The left front leg of a plush walking cat needs a soft outer half that looks like a cat's leg and paw. Measured from the leg's pivot, the floor is 88 mm down and the seam with the inner half lies in the plane of the body's flank; a rigid core stands out 12 mm from that plane, 17 mm wide at the pivot and 12 mm wide at the foot, 75 mm down and 6.6 mm behind the pivot, and it needs padding over it. The inner half ends below the pivot; from 44 mm below the pivot upward a gusset of stretch knit is sewn into the outer half's rim and round the body's hem at the pivot, and shuts the leg toward the body. The leg swings from upright to 25 degrees forward at each step, and a velour sole 1.5 mm thick goes underneath. Children will squeeze and pull it, and 100,000 are wanted a year.

The panel is plush, 2.5 mm thick with its pile, cut flat and sewn with darts at toe and heel. Plush that is only stretched over a form springs back once it is trimmed; the darts and the stuffing keep the paw round. The program draws the panel as sewn and filled, without the darts.

- **Paw:** it bulges to about 56 mm long and 23 mm out from the seam, then narrows above, which makes it read as a cat's paw.
- **Underside:** curved to a radius of 86.5 mm, so that with the sole it is 88, the pivot's height. The leg turns through 25 degrees, but the arc ends about 6 mm behind its centre, so the paw rolls on it only through the first 4. Further forward it stands on its rounded heel, which at 25 degrees reaches about 84 mm below the pivot instead of 88. The arc's centre lies 6.6 mm behind the pivot, so the paw treads on its heel.
- **Shank:** at the pivot the inside stands about 16 mm from the seam plane, which leaves about 4 mm for stuffing over the core's face.
- **Top:** the panel leans in and meets the flank's plane about 34 mm above the pivot. The leg ends in a rounded shoulder. Its rim is open toward the body, and only the gusset sewn into it keeps fingers out, so that seam must bear the children's pulls too.

CAD program (CadQuery, mm):

```python
"""Front outer panel left."""

import math
import cadquery as cq


def sin(degrees):
    return math.sin(math.radians(degrees))


def cos(degrees):
    return math.cos(math.radians(degrees))


PIVOT_Z = 88
PILE = 2.5  # backing and pile of the plush; the pile is drawn smooth
SOLE = 1.5
FRONT_PAW = [(0, -16, 8, -10, 10, 2.2), (2.5, -24, 13, -16, 16, 2.2), (6.5, -30.5, 17.5, -20.5, 20.5, 2.2), (13, -35, 20, -22.5, 22.5, 2.2), (21, -35, 21.5, -23, 23, 2.2),
             (30, -32.5, 22, -22.5, 22.5, 2.2)]
FRONT_OUTER = FRONT_PAW + [(45, -29, 23, -22, 22, 2.2), (60, -27, 24, -21, 21, 2.2), (78, -25, 24, -20, 24, 2.2), (95, -23, 23, -17.5, 28, 2.2),
                           (108, -21, 22, -12.5, 32, 2.2), (118, -19, 21, -5, 37, 2.2), (126, -17, 20, 4, 42, 2.2)]
PAW_TOP = 32
FRONT_TREAD = 5
FOOT = (12, 75.5)  # across, middle below the pivot


def row_at(rows, share):
    """The row at that share of the way, on a smooth curve through the given ones."""
    steps = [math.hypot(b[0] - a[0], sum(abs(v - u) for u, v in zip(a[1:5], b[1:5])) / 4) for a, b in zip(rows, rows[1:])]
    rates = [[(v - u) / h for u, v in zip(a, b)] for a, b, h in zip(rows, rows[1:], steps)]
    slopes = [[(p * k + q * h) / (h + k) for p, q in zip(a, b)] for a, b, h, k in zip(rates, rates[1:], steps, steps[1:])]
    slopes = [[2 * r - s for r, s in zip(rates[0], slopes[0])], *slopes, [2 * r - s for r, s in zip(rates[-1], slopes[-1])]]
    run, k = share * sum(steps), 0
    while k < len(steps) - 1 and run > steps[k]:
        run, k = run - steps[k], k + 1
    t, h = run / steps[k], steps[k]
    return [(1 + 2 * t) * (1 - t) ** 2 * a + t * (1 - t) ** 2 * h * p + t * t * (3 - 2 * t) * b + t * t * (t - 1) * h * q
            for a, b, p, q in zip(rows[k], rows[k + 1], slopes[k], slopes[k + 1])]


def on_row(row, angle):
    z, x0, x1, y0, y1, n = row
    r = (abs(cos(angle)) ** n + abs(sin(angle)) ** n) ** (-1 / n)
    return cq.Vector((x0 + x1 + (x1 - x0) * r * cos(angle)) / 2, (y0 + y1 + (y1 - y0) * r * sin(angle)) / 2, z)


def under_fur(rows, share, angles, depth):
    """Points a depth under the surface on one ring of a soft body."""
    before, row, after = (row_at(rows, share + step) for step in (-0.002, 0, 0.002))
    ways = [(on_row(row, a + 1) - on_row(row, a - 1)).cross(on_row(after, a) - on_row(before, a)).normalized() for a in angles]
    return [on_row(row, a) - way * depth for a, way in zip(angles, ways)]


def soft_body(rows, depth, lift, start=90, rings=36, points=24):
    """A smooth solid along z through rows, or the one that lies a depth under its surface. Its loft closes at the angle start; lift raises its points."""
    wires = []
    for i in range(rings):
        ring = under_fur(rows, i / (rings - 1), [start + 360 * j / points for j in range(points)], depth)
        if i in (0, rings - 1):
            level = sum(q.z for q in ring) / points
            ring = [cq.Vector(p.x, p.y, level) for p in ring]
        ring = [p + cq.Vector(0, 0, lift(p)) for p in ring]
        edge = cq.Edge.makeSpline(ring, periodic=True, parameters=list(range(points + 1)))
        wires.append(cq.Wire.assembleEdges([edge]))
    return cq.Solid.makeLoft(wires)


def leg_form(rows, tread, depth):
    """A leg a depth under the fur. The paw is round underneath, and rocks on the floor."""
    behind = FOOT[1] * sin(tread)  # the place beside the pivot that lies over the core's foot

    def to_sole(p):
        return behind * (behind / 2 - p.x) / PIVOT_Z * max(1 - p.z / PAW_TOP, 0) ** 2

    rocker = cq.Workplane("XZ", origin=(behind, 0, 0)).circle(PIVOT_Z - SOLE - depth).extrude(60, both=True)
    body = soft_body(rows, depth, to_sole)
    return cq.Workplane(obj=body).translate((0, 0, -PIVOT_Z)).intersect(rocker)


def leg_panel(rows, tread):
    outer_side = cq.Workplane("XZ").rect(300, 300).extrude(100)
    return leg_form(rows, tread, 0).cut(leg_form(rows, tread, PILE)).intersect(outer_side)


result = leg_panel(FRONT_OUTER, FRONT_TREAD)
```
